One wheel has to take power from a toy's spring drive, pass it round a right angle to the crankshaft, and drive the governor. It turns on a fixed steel axle of 3 mm. Datum: the frame's thrust face on that axle, measured forward. The axle's head begins at 10.65 mm.

| Neighbour, all nylon, 20° | Place |
|---|---|
| Main wheel, 45 teeth, module 1, shift −0.2 | 30 mm above, 0.15 to 4.25 mm forward |
| Governor pinion, 10 teeth, module 0.8, shift +0.35 | 22 mm above, 5.85 to 11.15 mm forward |
| Crank pinion, 14 teeth, module 1 | axis crosswise, 16.55 mm forward; teeth 12.9 to 24.7 mm to one side |

The wheel makes three turns for one of the main wheel. The crank makes two for one of this wheel, and the governor 4.5. The input is 72 N mm at 27 rpm. A pointed pawl also locks the governor teeth, reaching in to 16.85 mm from the axis. 100,000 a year.

The ratios fix three sets of teeth: 15 for the main wheel, 45 on the rim for the governor, and 28 crown teeth facing forward. One moulding carries all three, so they cannot slip on each other. Acetal suits the nylon neighbours, since unlike plastics rub better.

The rear pinion takes 72 / 7.5 = 9.6 N. Over 4.1 mm of face that is about 8 MPa at the tooth root. The rim starts 1 mm in front of the main wheel, which overlaps it.

The crown teeth lie between radii of 13.7 and 15.5 mm. At each radius their flanks are those of the rack that the crank pinion rolls on there, so the mesh runs evenly.

The bore is 3.15 mm, straight and 10.3 mm long, which leaves 0.35 mm of end float. Triangular windows lighten the web. All teeth face along the axis or stand parallel to it, so the mould needs no slide.

The part in FreeCAD (millimetres):

```python
"""Crown wheel. Z points forward and Y up; the origin is on the axis at the back of the rim, 5.25 mm in front of the frame's thrust face."""

import math
import FreeCAD as App
import Part
from FreeCAD import Vector

DRAFT = 1
AXLE_PLAY = 0.15
CRANK = (-2, 62)
MODULE, PRESSURE_ANGLE, BACKLASH = 1, 20, 0.12
COUNTER_TEETH = 15
MAIN_SHIFT = 0.2
CROWN_TEETH, CRANK_TEETH = 28, 14
CROWN_FACE = (13.7, 14.3, 14.9, 15.5)  # the radii at which the crown teeth are laid out
SPUR_MODULE = 0.8
SPUR_TEETH = 45
SPUR_SHIFT = 0.35
CROWN_AXLE = (3, 17.6, 5.4, 0.9)
CROWN_Y = 9.3
WHEEL_Y = 14.4
SPUR_T = 3
CROWN_TIP = CROWN_Y - (CRANK[0] + MODULE * (CRANK_TEETH / 2 - 0.9))


def polar(radius, angle):
    return Vector(radius * math.cos(math.radians(angle)), radius * math.sin(math.radians(angle)), 0)


def outline(*corners):
    """A flat face with straight sides through the corners."""
    return Part.Face(Part.makePolygon([*corners, corners[0]]))


def closed_solid(faces):
    """The solid that the faces enclose."""
    solid = Part.Solid(Part.Shell(faces))
    if solid.Volume < 0:
        solid.reverse()
    return solid


def half_tooth(radius, teeth, shift=0, module=MODULE, backlash=BACKLASH):
    """Half the angle that an involute tooth takes at this radius, in radians."""
    pressure = math.radians(PRESSURE_ANGLE)
    here = math.acos(min(module * teeth / 2 * math.cos(pressure) / radius, 1))
    return (math.pi / 2 + 2 * shift * math.tan(pressure) - backlash / module) / teeth + math.tan(pressure) - pressure - math.tan(here) + here


def gear(teeth, shift=0, turn=0, module=MODULE, backlash=BACKLASH, dedendum=1.25, crest=0):
    """Involute teeth, the first one pointing at turn; each flank is an arc through three points of the involute, and a crest rounds the tip."""
    pitch = module * teeth / 2
    base, tip, root = pitch * math.cos(math.radians(PRESSURE_ANGLE)), pitch + module * (1 + shift), pitch - module * (dedendum - shift)

    def half(radius):
        return math.degrees(half_tooth(radius, teeth, shift, module, backlash))

    foot = base if base > root + 0.3 else root
    flank = (foot, (foot + tip) / 2, tip)
    edges = []
    for k in range(teeth):
        at = turn + 360 * k / teeth
        rising = [polar(r, at - half(r)) for r in flank]
        falling = [polar(r, at + half(r)) for r in reversed(flank)]
        if foot > root:
            edges.append(Part.makeLine(polar(root, at - half(foot)), rising[0]))
        edges.append(Part.Arc(*rising).toShape())
        if crest:
            edges.append(Part.Arc(rising[-1], polar(tip + crest, at), falling[0]).toShape())
        else:
            edges.append(Part.makeLine(rising[-1], falling[0]))
        edges.append(Part.Arc(*falling).toShape())
        if foot > root:
            edges.append(Part.makeLine(falling[-1], polar(root, at + half(foot))))
        edges.append(Part.makeLine(polar(root, at + half(foot)), polar(root, at + 360 / teeth - half(foot))))
    return Part.Face(Part.Wire(edges))


def crown_section(radius):
    """At each radius a crown tooth is the rack that the crank pinion rolls on there, so that the flanks are conjugate."""
    rolling = radius * CRANK_TEETH / CROWN_TEETH
    slope = math.tan(math.acos(MODULE * CRANK_TEETH / 2 * math.cos(math.radians(PRESSURE_ANGLE)) / rolling))
    half = math.pi * radius / CROWN_TEETH - rolling * half_tooth(rolling, CRANK_TEETH) - BACKLASH / 2
    right = [(half + slope * (CROWN_Y - CRANK[0] - z - rolling), z) for z in (SPUR_T, CROWN_TIP)]
    return [Vector(radius, y, z) for y, z in right] + [Vector(radius, -y, z) for y, z in reversed(right)]


def crown_tooth():
    """One crown tooth on the X axis, with ruled flanks from section to section."""
    sections = [crown_section(radius) for radius in CROWN_FACE]
    faces = [outline(*sections[0]), outline(*sections[-1])]
    for right, left in ((0, 3), (1, 2)):  # the foot and the tip
        faces.append(outline(*[s[right] for s in sections], *[s[left] for s in reversed(sections)]))
    for a, b in zip(sections, sections[1:]):
        for low, high in ((0, 1), (3, 2)):
            faces.append(Part.makeRuledSurface(Part.makeLine(a[low], a[high]), Part.makeLine(b[low], b[high])))
    return closed_solid(faces)


def drafted_disc(d, start, end, taper=DRAFT):
    """A disc from Z = start to end, narrowing as it goes."""
    height = abs(end - start)
    way = 1 if end > start else -1
    return Part.makeCone(d / 2, d / 2 - height * math.tan(math.radians(taper)), height, Vector(0, 0, start), Vector(0, 0, way))


def drafted_window(corners, start, end):
    """A convex outline extruded from Z = start to end, narrowing as it goes."""
    inset = abs(end - start) * math.tan(math.radians(DRAFT))
    near, far = [], []
    for i, corner in enumerate(corners):
        before = (corner - corners[i - 1]).normalize()
        after = (corners[(i + 1) % len(corners)] - corner).normalize()
        near.append(corner + Vector(0, 0, start))
        far.append(corner + (after - before) * (inset / before.cross(after).Length) + Vector(0, 0, end))
    sides = [outline(near[i - 1], near[i], far[i], far[i - 1]) for i in range(len(corners))]
    return closed_solid([outline(*near), outline(*far)] + sides)


def around(shape, count, start=0):
    """Copies of the shape, evenly spaced about the axis."""
    return [shape.rotated(Vector(0, 0, 0), Vector(0, 0, 1), start + 360 * k / count) for k in range(count)]


def make_crown_wheel():
    """Driven pinion behind, spur teeth for the governor on the rim, crown teeth for the crankshaft in front."""
    back = CROWN_Y - WHEEL_Y
    web = 1.7

    rim = gear(SPUR_TEETH, -SPUR_SHIFT, 90 + 180 / SPUR_TEETH, SPUR_MODULE, 0.16, crest=0.16).extrude(Vector(0, 0, SPUR_T))
    rim = rim.cut(drafted_disc(26.6, SPUR_T, web))
    pinion = gear(COUNTER_TEETH, MAIN_SHIFT, -90).extrude(Vector(0, 0, back))
    # the hub is 6.2 across at the front of the rim
    hub = drafted_disc(6.2 + 2 * (SPUR_T - web) * math.tan(math.radians(DRAFT)), web, CROWN_TIP)
    teeth = around(crown_tooth(), CROWN_TEETH, 180 / CROWN_TEETH)
    part = rim.multiFuse([pinion, hub] + teeth).removeSplitter()

    part = part.cut(drafted_disc(10, back, 0).cut(drafted_disc(6.2, back, 0, -DRAFT)))
    windows = around(drafted_window([polar(9.1, 0), polar(12.5, -13), polar(12.5, 13)], web, 0), 7)
    windows += around(drafted_window([polar(9.4, 10), polar(12.3, 25.7), polar(9.4, 41.4)], web, 0), 7)
    part = part.cut(windows)
    part = part.cut(Part.makeCylinder((CROWN_AXLE[0] + AXLE_PLAY) / 2, CROWN_TIP - back, Vector(0, 0, back)))
    return part.removeSplitter()


result = make_crown_wheel()
Part.show(result)
```
